Roof of the laser scanner's slot; its underside lies 222 mm above the floor. Datum: midway between the drive wheels, x right, y rearward.

- Its rim backs five self-adhesive safety edges, 5 mm high. Their line: an arc of radius 1,545 with its front at y −298, corners at (±195, −286) and (±267, −219), then the flanks to about (±252, 0). The lengths end square at each corner, and a thin lead links them behind it.
- The scanner's dome, 54 mm across at its foot and 51 mm at this height, comes up through it at (0, −215).
- Below, a black wall 16 mm wide runs from (0, −146) to (±231, 68), with round ends about those points; cover it to its ends. Behind y = 35 the side covers come down past the plate, their inner faces at about (±248, 35) and (±241, 68). M5 screws go down through it at (0, −144), (±104, −50), (±208, 47), and through spacers at (±152, −208).
- On top stand two rails with the front panel and speakers, M5 at (±152, −248) and (±152, −228), and a cover bracket each side, M4 at x ±250 and ±239, y −190.

Thirty a year.

Everything here happens in one plane, so a flat laser-cut plate does it. It is 5 mm thick: exactly the height of the safety edges stuck to its rim, and enough to tap M5 and M4 directly, which saves nuts in a place nobody can reach later.

The front follows the edges' line as far as y = 0. Behind that only two tips run on, over the slot's ends and the black wall, set in to clear the side covers. Behind y = 55 they step 3 mm further out; without the step, the wall's round ends would stand out up to 3 mm past them. With it they cover the wall to its ends, and still clear the side covers by 2 mm. At each of the four corners two slots run in from the rim, 3 mm wide and 5 mm deep, one where the lead leaves each length, 5 mm from its end; the lead crosses from one to the other on top of the plate. A single 22 mm round notch would be plainer, but it would take the backing from the last 10 mm of both lengths: pressed there, a strip bends into the notch and may not close its contacts, at the very corners that strike first. A slot bares only 3 mm of a strip.

The dome gets a 58 mm hole, over 3 mm clear all round. Seven 5.5 mm holes let the M5 screws through to the wall and spacers. Four M5 threads take the rails and four M4 the brackets. 5052 sheet, powder-coated black, since it shows inside the slot; the threads are masked.

The model, in build123d:

```python
"""Ceiling. Roof of the scanner's slot; its front rim bears the safety edges. Drawn with its underside at z = 0; heights in the constants count from the floor."""

import math
from bisect import bisect
from functools import cache
from build123d import *

WALL = 4  # formed covers
LEAN = 13.5  # front panel, back from upright
FACE_Y, FACE_Z = -135, 874  # front panel's face, at the middle of the screen
ROOF_SLOPE = 20  # shoulder, rising to the rear
NECK_Y, NECK_FOOT = 116, 1271
SHOULDER_R = 60  # from the front panel into the shoulder
PANEL_EDGE = 7
BEVEL_X, BEVEL_ANGLE, BLEND = 206, 43, 9  # the bevels beside the front panel: where they start, their angle, their rounding
PLAN = [(0, 272, -260, 342, 2.45), (150, 272, -260, 342, 2.45), (250, 272, -255, 342, 2.45), (350, 270, -220, 329, 2.28), (480, 265, -165, 305, 2.16), (620, 257, -120, 291, 2.15),
        (770, 246, -90, 284, 2.15), (1040, 226, -40, 281, 2.15), (1200, 216, -10, 281, 2.15), (1400, 212, 10, 281, 2.15)]
RIM_PLAN = (BEVEL_X, 0, 270, 2.15)  # upper edge of the rim round the shoulder
SKIRT_TOP = 207
SLOT_H = 20
TORSO_FOOT = SKIRT_TOP + SLOT_H
NOSE_Y, NOSE_R = -299, 1050  # the skirt's front, in plan
SKIRT_CORNER_R = 12
SKIRT_BEVEL = ((204, -279), (271, -217))
SKIRT_SEAM_Y = -185  # corners ahead of this are rounded
CHIN_Y = -303
EDGE_PROUD, EDGE_DEEP, EDGE_END_Y, EDGE_NOSE_R, EDGE_TUCK = 5, 10, 0, 1550, -4
EDGE_CORNER_R = 2
EDGE_LINK, LINK_SLOT = 5, (3, 5)  # a lead leaves each length so far from its end, through a slot in the rim: width, depth
CLEAR = {2.5: 2.9, 3: 3.4, 4: 4.5, 5: 5.5, 6: 6.6, 8: 9}
PLATE = 5
BRACKET_T = 4
BRACKET_HOLE = 18
BRACKET_HOLES = (17, 28)
BRACKET_GAP = 0.25
CEILING_INSET = 9
TIP_INSET, TIP_Y = 6, 55  # behind this y the tips reach further out, over the wall's round ends
SCANNER = (60, 50, 54, 86)
SCANNER_Y = -215
VEE_APEX = -146
VEE_END = (231, 68)
VEE_W = 16
SPACER_AT = (152, -208)
RAIL_X = 166
RAIL_FLANGE = 28
RAIL_FOOT = (-258, -218)
SIDES = (1, -1)
UP = Rot(0, 0, 0)


def sin(degrees):
    return math.sin(math.radians(degrees))


def cos(degrees):
    return math.cos(math.radians(degrees))


def tan(degrees):
    return math.tan(math.radians(degrees))


def face_y(z, depth=0):
    """Where the front panel's plane, or one so far behind it, lies at a height."""
    return FACE_Y + (z - FACE_Z) * tan(LEAN) + depth / cos(LEAN)


def roof_z(y, depth=0):
    """Height of the shoulder's plane, or of one so far under it."""
    return NECK_FOOT + (y - NECK_Y) * tan(ROOF_SLOPE) - depth / cos(ROOF_SLOPE)


def shoulder_corner(depth):
    """Where those two planes meet: y, z."""
    y = face_y(roof_z(0, depth), depth) / (1 - tan(LEAN) * tan(ROOF_SLOPE))
    return y, roof_z(y, depth)


def plan_at(z):
    """The row of PLAN at any height, on a fair curve through its rows."""
    k = min(max(bisect([row[0] for row in PLAN], z) - 1, 0), len(PLAN) - 2)
    before, a, b, after = PLAN[max(k - 1, 0)], PLAN[k], PLAN[k + 1], PLAN[min(k + 2, len(PLAN) - 1)]
    h = b[0] - a[0]
    t = (z - a[0]) / h
    return [(1 + 2 * t) * (1 - t) ** 2 * a[i] + t * t * (3 - 2 * t) * b[i]
            + h * t * (1 - t) * ((1 - t) * (b[i] - before[i]) / (b[0] - before[0]) - t * (after[i] - a[i]) / (after[0] - a[0])) for i in (1, 2, 3, 4)]


def off_plan(x, y, half, widest, back, n):
    """How far a point lies outside a plan's curve."""
    u, v = abs(x) / half, max(y - widest, 0) / (back - widest)
    size = (u ** n + v ** n) ** (1 / n) + 1e-9
    return (size - 1) / (math.hypot((u / size) ** (n - 1) / half, (v / size) ** (n - 1) / (back - widest)) + 1e-12)


def on_plan(turn, half, widest, back, n):
    """The point of a plan's curve so many degrees from its widest place toward the back."""
    size = (abs(cos(turn)) ** n + sin(turn) ** n) ** (1 / n)
    return half * cos(turn) / size, widest + (back - widest) * sin(turn) / size


def off_bevel(x, y, z):
    """How far a point lies outside the bevel, which runs up beside the front panel and on round the shoulder."""
    cy, cz = shoulder_corner(SHOULDER_R)
    turn = min(max(math.degrees(math.atan2(z - cz, cy - y)), LEAN), 90 - ROOF_SLOPE)
    front, top = ((cy - y) * cos(a) + (z - cz) * sin(a) for a in (LEAN, 90 - ROOF_SLOPE))
    depth = SHOULDER_R - max(front, top, (cy - y) * cos(turn) + (z - cz) * sin(turn))
    return off_plan(x, y, *RIM_PLAN) * sin(BEVEL_ANGLE) - (depth - PANEL_EDGE) * cos(BEVEL_ANGLE)


def off_skin(x, y, z):
    """How far a point lies outside the torso: its flank and its bevel, with the edge between them rounded."""
    a, b = off_plan(x, y, *plan_at(z)), off_bevel(x, y, z)
    return max(a, b) + max(BLEND - abs(a - b), 0) ** 3 / (6 * BLEND ** 2)


def meet(surface, start, way, reach=600):
    """Where a line from inside meets a surface, and the surface's normal there."""
    near, far = 0, reach
    for _ in range(26):
        middle = (near + far) / 2
        near, far = (middle, far) if surface(*(s + w * middle for s, w in zip(start, way))) < 0 else (near, middle)
    x, y, z = (s + w * near for s, w in zip(start, way))
    slope = [surface(x + i, y + j, z + k) - surface(x - i, y - j, z - k) for i, j, k in ((0.1, 0, 0), (0, 0.1, 0), (0, 0, 0.1))]
    return Vector(x, y, z), Vector(*slope).normalized()


def rounded_polygon(corners):
    """A sketch through corners (x, y), or (x, y, radius) where they are rounded."""
    if sum(a[0] * b[1] - b[0] * a[1] for a, b in zip(corners, [*corners[1:], corners[0]])) < 0:
        corners = corners[::-1]
    with BuildSketch(mode=Mode.PRIVATE) as sketch:
        Polygon(*(corner[:2] for corner in corners), align=None)
        for x, y, radius in (corner for corner in corners if len(corner) > 2):
            fillet(sketch.vertices().sort_by_distance((x, y, 0))[0], radius)
    return sketch.sketch


def symmetric(half):
    """Corners of the right half, and back down the left."""
    return [*half, *((-x, *rest) for x, *rest in half[::-1])]


def punch(places, diameter):
    """Holes in a plate's sketch, under places or at points."""
    with Locations(*((place.position.X, place.position.Y) if isinstance(place, Location) else place for place in places)):
        Circle(diameter / 2, mode=Mode.SUBTRACT)


def pairs(points):
    """Each point, and its like on the left."""
    return [(side * x, *rest) for x, *rest in points for side in SIDES]


def at(points, z, turn=UP):
    """Places at a height; what is put there comes from the place's +z."""
    return [Pos(x, y, z) * turn for x, y in points]


def each(outer, inner):
    return [a * b for a in outer for b in inner]


def seat(point, normal):
    """A place on an upright face: z along its normal, x level."""
    return Location(Plane(point, Vector(0, 0, 1).cross(Vector(normal)), normal))


def mirrored(place):
    """The same place on the left side."""
    p, n = place.position, Plane(place).z_dir
    return seat((-p.X, p.Y, p.Z), (-n.X, n.Y, n.Z))


def both_sides(places):
    return [*places, *map(mirrored, places)]


def on_flank(y, z):
    return seat(*meet(off_skin, (0, y, z), (1, 0, 0)))


def bracket_behind(place, plate, wall=WALL):
    """A cover bracket on a plate at that height, standing or hanging, behind a place on a cover."""
    point, normal, up = (place * Pos(0, 0, -wall - BRACKET_GAP)).position, Plane(place).z_dir, Vector(0, 0, place.position.Z - plate).normalized()
    return Location(Plane((point.X, point.Y, plate), normal.cross(up), up))


def foot_screws(brackets):
    return each(brackets, at([(0, -y) for y in BRACKET_HOLES], BRACKET_T))


CEILING_TOP = TORSO_FOOT
CEILING_BRACKETS = [bracket_behind(place, CEILING_TOP) for place in both_sides([on_flank(-190, CEILING_TOP + BRACKET_HOLE)])]
VEE_XY = [(0, VEE_APEX + 2), *pairs([(VEE_END[0] * share, VEE_APEX + (VEE_END[1] - VEE_APEX) * share) for share in (0.45, 0.9)])]
RAIL_FOOT_XY = pairs([(RAIL_X - RAIL_FLANGE / 2, y) for y in (RAIL_FOOT[0] + 10, RAIL_FOOT[1] - 10)])
SPACER_XY = pairs([SPACER_AT])
REAR = 380  # behind everything


def base_outline(inset, tuck=0, arcs=True, nose=(NOSE_Y, NOSE_R), corner=SKIRT_CORNER_R):
    """Plan of the skirt's upper edge, or a line so far inside it: nose, bevels, and the curve round the back, which plates follow in arcs."""
    plan = plan_at(SKIRT_TOP)
    curve = []
    for turn in (0, 5, 10, 17, 24, 31, 38, 46, 54, 62, 70, 80, 90):
        x, y = on_plan(turn, *plan)
        normal = meet(lambda x, y, z: off_plan(x, y, *plan), (0, 0, 0), tuple(Vector(x, y).normalized()))[1]
        curve.append((x - normal.X * inset, y - normal.Y * inset))
    left = [(-x, y) for x, y in curve]
    (x0, y0), (x1, y1) = SKIRT_BEVEL
    with BuildSketch(mode=Mode.PRIVATE) as sketch:
        with BuildLine():
            Polyline(left[0], (left[0][0], -400), (curve[0][0], -400), curve[0])
            if arcs:
                for side in (curve, left):
                    for k in range(0, 10, 2):
                        ThreePointArc(*side[k:k + 3])
                ThreePointArc(curve[10], curve[12], left[10])
            else:
                Spline(*curve, *left[-2::-1])
        make_face()
        with Locations((0, sum(nose))):
            Circle(nose[1] - inset, mode=Mode.INTERSECT)
        slope = (y1 - y0) / (x1 - x0)
        tip = y0 - x0 * slope + (inset + tuck) * math.hypot(1, slope)
        Polygon((0, tip), (400, tip + 400 * slope), (400, 500), (-400, 500), (-400, tip + 400 * slope), align=None, mode=Mode.INTERSECT)
        fillet(sketch.vertices().filter_by(lambda v: v.Y < SKIRT_SEAM_Y), corner)
    return sketch.sketch


@cache
def foot_outline():
    """The line round the torso's foot that the safety edges are stuck to."""
    return base_outline(EDGE_DEEP - EDGE_PROUD, EDGE_TUCK, nose=(CHIN_Y, EDGE_NOSE_R), corner=EDGE_CORNER_R)


def foot_corners():
    """The two corners on its right side, from the front."""
    return foot_outline().edges().filter_by(lambda e: e.length < 2 * EDGE_CORNER_R and e.center().X > 0 > e.center().Y).sort_by(Axis.X)


def ahead_of(y):
    return rounded_polygon(symmetric([(REAR, -REAR), (REAR, y)]))


def link_slots():
    """Places on the rim, two at each corner, where a lead leaves a length of safety edge; x runs along the rim."""
    places = []
    for corner in foot_corners():
        for end in (0, 1):
            here, along = corner @ end, corner % end
            here = here + along * math.copysign(EDGE_LINK, along.dot(here - corner @ 0.5))
            turn = math.degrees(math.atan2(along.Y, along.X))
            places += [Pos(side * here.X, here.Y) * Rot(0, 0, side * turn) for side in SIDES]
    return places


with BuildPart() as ceiling:
    with BuildSketch() as outline:
        add(base_outline(CEILING_INSET))
        add(base_outline(TIP_INSET) & rounded_polygon(symmetric([(REAR, TIP_Y), (REAR, REAR)])))
        slope, apex = (VEE_END[1] - VEE_APEX) / VEE_END[0], VEE_APEX + VEE_W
        add(rounded_polygon([(0, apex, 10), (REAR, apex + REAR * slope), (REAR, REAR), (-REAR, REAR), (-REAR, apex + REAR * slope)]), mode=Mode.SUBTRACT)
        fillet(outline.vertices().group_by(Axis.Y)[-1], 6)
        add(foot_outline() & ahead_of(EDGE_END_Y))
        with Locations(*link_slots()):  # narrow, so that the strips keep their backing up to the corners
            Rectangle(LINK_SLOT[0], 2 * LINK_SLOT[1], mode=Mode.SUBTRACT)
        punch([(0, SCANNER_Y)], SCANNER[2] + 4)
        punch(VEE_XY + SPACER_XY, CLEAR[5])
        punch(RAIL_FOOT_XY, 5)
        punch(foot_screws(CEILING_BRACKETS), 4)
    extrude(amount=PLATE)

result = ceiling.part
```
